A telescopic arm carries a lamp panel, but the panel hangs ahead of the arm's axis. We need the piece that bridges the offset. 60 a year.

Measure from the arm's axis. The arm is a 60 mm square steel tube that comes in from the machine's middle. Its end face is 60 mm inboard of the outer face of a 70 mm square upright sleeve. The sleeve's rear face is 190 mm forward of the arm's axis, and the sleeve reaches from 70 mm below that axis to 175 above. A side plate will lap the outer faces of your part and the sleeve, so they must be flush. A hydraulic cylinder's two lugs need a level seat 40 mm above the axis, in line with the arm and just outboard of its end face. A 3 mm cap will be welded over your part's rear end.

Loads: 1.3 kN down over bumps, 305 mm forward of the arm, or 3 kN sideways when the panel meets a post, up to 810 mm forward of the arm and 1,380 mm below it. Outdoor use.

Sideways is the harder case: 3 kN x 810 mm = 2,430 N m. A 60 x 100 x 8 hollow section in S355 has a modulus of about 37,800 mm³ in that direction, so it sees some 64 MPa. A post caught 1,380 mm down also twists it with 4,140 N m; the wall encloses 52 x 92 mm, which makes 54 MPa of shear. The 1.3 kN downward gives only about 7.5 MPa.

The sizes follow from what is welded to it. Its 60 mm width fills the space between the arm's end and the sleeve's outer face, which makes the outside flush. With its top 40 mm above the arm's axis, the lugs stand on it directly. At 100 mm high, with 12 mm corner radii, its inner side has 76 mm of flat. The 60 mm arm lands on it, but for its top edge, which runs 2 mm on to the curve; the weld fills that.

That flat sets the wall's thickness. The post's 4,140 and 2,430 N m both pass into the arm through it, and at 4 mm the yield-line formulas for a 60 mm square tube on a 100 mm face give it only about 1,900 N m each way. Together that is 3.5 times what it would take, so the wall is 8 mm. The face's strength grows with the square of the wall, to about 7,600 N m, and the two moments use 86% of it. The tube is hot-finished, because cold-formed corners are rounder at this wall and would leave more of the arm's edge off the flat. The cap's designer is asked for 11 mm corner radii instead of 7, which keep the cap 1 mm inside the tube's outline for its weld.

The length is 225 mm: 190 forward to the sleeve, and 35 back, which leaves 5 mm behind the arm for the weld. It is sawn square at both ends and needs no holes.

CAD program (FreeCAD, mm):

```python
"""Left link. Z runs forward from its rear end, 35 mm behind the arm's axis; X is its width and Y its height, centred 10 mm below that axis."""

import FreeCAD as App
import Part
from FreeCAD import Vector

ARM_TUBE = (60, 60, 4)
LINK_TUBE = (60, 100, 8)  # the post's moments pass into the arm through one wall
SLEEVE_TUBE = (70, 70, 4)
GUIDE_Y = {1: -70, -1: -150}
HANGER_Y = 75
SIDES = {1: "right", -1: "left"}


def rounded_bar(w, h, radius, length):
    """Solid bar along Z from 0, with rounded corners."""
    bar = Part.makeBox(w, h, length, Vector(-w / 2, -h / 2, 0))
    corners = [e for e in bar.Edges if e.BoundBox.ZLength > length / 2]
    return bar.makeFillet(radius, corners)


def tube(section, length):
    """Hot-finished hollow section along Z from 0."""
    w, h, wall = section
    outer = rounded_bar(w, h, 1.5 * wall, length)
    inner = rounded_bar(w - 2 * wall, h - 2 * wall, wall, length)
    return outer.cut(inner)


LINK_LEN = {s: HANGER_Y - SLEEVE_TUBE[1] / 2 - (GUIDE_Y[s] - ARM_TUBE[0] / 2 - 5) for s in SIDES}
side = -1

result = tube(LINK_TUBE, LINK_LEN[side])
Part.show(result)
```
